- Side cover of a generator's radiator. It keeps the fan's air from escaping sideways and carries shroud, grille and guards at one side.
- x runs rearward from the radiator's front face, z up from its underside.
- Radiator: 84 mm deep, 506 mm wide. M6 threads in its side at (38, 78), (14, 552) and (58, 552); a 3 mm stay bracket shares the upper two. A seam stands 3 mm proud at z = 34 to 44.
- Overflow hose: 14 mm across, comes from the radiator's cap, passes out through the cover's plane at x = 92, z = 534 and runs down outside.
- Fan shroud: 510 mm wide inside. It laps over the cover from x = 92, with M6 bolts from outside at x = 104, z = 90, 294 and 498.
- Grille: stands before a plane at x = -20, with M6 bolts from the front, 13 mm inward of the radiator's side, at z = 91 and 501.
- No hand reaches behind these bolts once all is fitted.
- It carries about 3 kg, estimated, shaken at 25 and 50 Hz in rain and dust.
- 300 a year.

The shroud is 510 mm wide inside and the radiator 506 mm, which leaves 2 mm a side. A 2 mm sheet fills that gap exactly, so little air leaks between them. DC01 is laser cut, folded once and powder-coated.

The sheet is 136 mm long and 510 mm high. It runs 32 mm past the radiator's rear face, where the shroud laps over it by 24 mm. In front it runs 20 mm ahead and turns inward in a 28 mm flange, which carries the grille and stiffens the long edge. Its lower end is at z = 54, above the proud seam, so it lies flat.

Three 6.6 mm holes take the bolts into the radiator. The shroud's three bolts and the grille's two go into M6 clinch nuts, pressed into 8.7 mm holes, because nobody can hold a loose nut behind them. The shroud's nuts sit 20 mm behind the radiator, so they clear its core. The upper rear corner is notched by 42 x 42 mm, which lets the overflow hose out with about 5 mm to spare below it.

The part in build123d (millimetres):

```python
"""Near cheek, the side cover on the radiator's -y side.

The radiator's front face lies at x = -910, its underside at z = 644 and its middle at y = 0.
"""

from math import acos, sin, tan
from build123d import *

SIDES = (-1, 1)
RADIATOR_Y = 253
CHEEK_X = -930
CHEEK_T = 2
SHROUD_Z = (698, 1162)
SHROUD_BOLTS, CHEEK_BOLT, EAR_BOLTS = [(-806, z) for z in (734, 938, 1142)], (-872, 722), [(-896, 1196), (-852, 1196)]
GUARD_BOLT_Y = 240
GRILLE_BOLTS = [(s * GUARD_BOLT_Y, z) for s in SIDES for z in (735, 1145)]
ADD = Mode.ADD
CUT = Mode.SUBTRACT
X, Y, Z = Vector(1, 0, 0), Vector(0, 1, 0), Vector(0, 0, 1)


def across(axis, at):
    return {"X": Plane.YZ.offset(at), "Y": Plane.XZ.offset(-at), "Z": Plane.XY.offset(at)}[axis]


def way_of(axis):
    return {"X": X, "Y": Y, "Z": Z}[axis]


def rounded_edges(points, radii, closed):
    """Straights and tangent arcs through the corners."""
    points, count, corners = [Vector(p) for p in points], len(points), []
    for k, (p, r) in enumerate(zip(points, radii)):
        if not r or not closed and k in (0, count - 1):
            corners.append((p, None, p))
            continue
        a, b = (points[k - 1] - p).normalized(), (points[(k + 1) % count] - p).normalized()
        half = acos(a.dot(b)) / 2
        corners.append((p + a * (r / tan(half)), p + (a + b).normalized() * (r / sin(half) - r), p + b * (r / tan(half))))
    edges = []
    for k, (start, middle, end) in enumerate(corners):
        if middle is not None:
            edges.append(Edge.make_three_point_arc(start, middle, end))
        if closed or k < count - 1:
            straight = corners[(k + 1) % count][0] - end
            assert straight.dot(points[(k + 1) % count] - points[k]) > -1e-4, f"no room for the bend after {points[k]}"
            if straight.length > 1e-6:
                edges.append(Edge.make_line(end, end + straight))
    return edges


def outline(*corners):
    """A face through corners (u, v) or (u, v, radius)."""
    face = Face(Wire(rounded_edges([c[:2] for c in corners], [c[2] if len(c) > 2 else 0 for c in corners], True)))
    return face if face.normal_at().Z > 0 else -face


def disc(d, at=(0, 0)):
    return Face(Wire.make_circle(d / 2, Plane.XY.shift_origin(at)))


def folded(points, t, r=None):
    """The section of a sheet of thickness t that lies to the left of the line, with inside bend radius r."""
    r, points = r or t, [Vector(p) for p in points]
    ways = [(b - a).normalized() for a, b in zip(points, points[1:])]
    near, far = [], []
    for p, a, b in zip(points, ways[:1] + ways, ways + ways[-1:]):
        q, turn = p + Z.cross(a + b) * (t / (1 + a.dot(b))), a.cross(b).Z
        near.append((p.X, p.Y, 0 if abs(turn) < 1e-9 else r + t * (turn > 0)))
        far.append((q.X, q.Y, 0 if abs(turn) < 1e-9 else r + t * (turn < 0)))
    return outline(*near, *far[::-1])


def prism(axis, start, end, sections, mode=ADD, draft=0):
    """Extrudes sections along an axis; with draft they narrow towards the end."""
    sections = sections if isinstance(sections, list) else sections.faces()
    sketch = [across(axis, start) * s for s in sections]
    way = way_of(axis) * (1 if end > start else -1)
    extrude([s if s.normal_at().dot(way) > 0 else -s for s in sketch], abs(end - start), way, taper=draft, mode=mode)


def boss(axis, start, end, d, *centres, mode=ADD):
    prism(axis, start, end, [disc(d, c) for c in centres or [(0, 0)]], mode)


def holes(axis, start, end, d, *centres):
    boss(axis, start, end, d, *centres, mode=CUT)


CLEAR = {4: 4.5, 5: 5.5, 6: 6.6, 8: 9, 10: 11, 12: 13.5}
CLINCH = {6: (8.7, 0.9, 11, 4), 8: (10.5, 1.4, 12.7, 5.5), 10: (14, 2.2, 17.4, 7.5)}  # hole, shank, body across, high
CLINCH_HOLE = {d: sizes[0] for d, sizes in CLINCH.items()}
side = -1

y = side * (RADIATOR_Y + CHEEK_T)
with BuildPart() as part:
    prism("Z", SHROUD_Z[0], 1208, folded([(-794, y), (CHEEK_X, y), (CHEEK_X, y - side * 28)][::side], CHEEK_T))
    prism("Y", -300, 300, outline((-836, 1166, 6), (-790, 1166), (-790, 1210), (-836, 1210)), CUT)
    holes("Y", -300, 300, CLEAR[6], CHEEK_BOLT, *EAR_BOLTS)
    holes("Y", -300, 300, CLINCH_HOLE[6], *SHROUD_BOLTS)
    holes("X", CHEEK_X, CHEEK_X + CHEEK_T, CLINCH_HOLE[6], *GRILLE_BOLTS)

result = part.part
```
